Both axes of the gantry pull on toothed belts that are fixed at their ends. At each end an M8 screw draws a belt shoe outward to tension the belt. Your part is the fixed point that this screw pulls against.

It stands on a flat steel face, the top of a beam or the side of a ram. On the ram, the screw's axis runs 14 mm from the side's edge, which is rounded by 8 mm, so the flat ends 6 mm beyond the axis. At the ram's top, the plane of the screw's head is flush with the ram's end. The screw's axis runs parallel to that face, 21 mm above it, in line with the belt's cords. The shoe's end lies 40 mm from the plane on which the screw's head should bear. Keep 15 mm of that free for a lock nut and for adjustment. The shoe is 75 mm wide and 32 mm high; stay within that outline.

The belt's cords are rated at 8 kN, so take that as the pull. There are four per machine, 240 a year.

With 8 kN acting 21 mm above the face, the root sees 168 N m. Of the 40 mm between the head and the shoe, 15 mm must stay free, so the block can be 25 mm long. At 40 mm width, its root section has a modulus of 40 x 25²/6 = 4,170 mm³, and the stress is 40 MPa. On the ram only 26 mm of that width stands on the flat, which leaves 26 x 25²/6 = 2,710 mm³ and 62 MPa in bending. S235 bears both easily, and welds to the beam or the ram.

At the ram's top, the block's outer face is flush with the ram's end, so there is no ledge for a fillet along the very edge that the pull lifts. The foot's edge on the screw head's side therefore has a bevel of 5 mm x 45°, for a groove weld with a throat of at least 3 mm. With a lever of 22 mm that weld carries 7.6 kN, or 98 MPa on 26 x 3 mm, which it bears. The bevel leaves 20 mm of the foot's length. Even without the weld metal, the bending there is 97 MPa on 26 x 20 mm, which S235 bears too. All four blocks have the bevel, so that they stay alike.

The height is 32 mm, level with the shoe, which leaves 6.5 mm of steel over the hole and a full seat for the 13 mm screw head.

The hole is 9 mm, plain, so the screw turns freely and pulls only through its head. Bright bar is sawn to length and drilled once, and the bevel is ground. No face needs milling.

The part in build123d (millimetres):

```python
"""Belt anchor, alike for both axes; z = 0 is the steel face, and x = 0 the plane on which the screw's head bears."""

from functools import cache
from build123d import *

CLEAR = {4: 4.5, 5: 5.5, 6: 6.6, 8: 9, 10: 11, 12: 13.5, 16: 17.5, 20: 22}
SHOE_T = 20
SHOE_H = 32
ANCHOR_L, ANCHOR_W, TENSION_UP = 25, 40, SHOE_T + 1  # the tension screw pulls in line with the belt's cords
ANCHOR_BEVEL = 5  # for a groove weld along the edge that the pull lifts; the ram's end leaves no ledge for a fillet
PX = (1, 0, 0)
PY = (0, 1, 0)
PZ = (0, 0, 1)
CUT = Mode.SUBTRACT
ON_BASE = (Align.CENTER, Align.CENTER, Align.MIN)


def place(at, z=PZ, x=None):
    return Location(Plane(at, x_dir=x or (PX if abs(z[0]) < 0.9 else PY), z_dir=z))


def span(size, middle=0):
    return middle - size / 2, middle + size / 2


def block(xs, ys, zs, r=0, about=Axis.Z, mode=Mode.ADD):
    """A box between limits, with its edges along one axis rounded."""
    low, high = zip(*map(sorted, (xs, ys, zs)))
    box = Solid.make_box(*(b - a for a, b in zip(low, high)), Plane(low))
    add(box.fillet(r, box.edges().filter_by(about)) if r else box, mode=mode)


def bosses(points, way, d, length, mode=Mode.ADD):
    with Locations(*[place(p, way) for p in points]):
        Cylinder(d / 2, length, align=ON_BASE, mode=mode)


def holes(points, way, d, depth):
    bosses(points, way, d, depth, CUT)


@cache
def make_belt_anchor():
    with BuildPart() as p:
        block((0, ANCHOR_L), span(ANCHOR_W), (0, SHOE_H))
        chamfer(p.faces().sort_by(Axis.X)[0].edges().sort_by(Axis.Z)[0], ANCHOR_BEVEL)
        holes([(0, 0, TENSION_UP)], PX, CLEAR[8], ANCHOR_L)
    return p.part


result = make_belt_anchor()
```
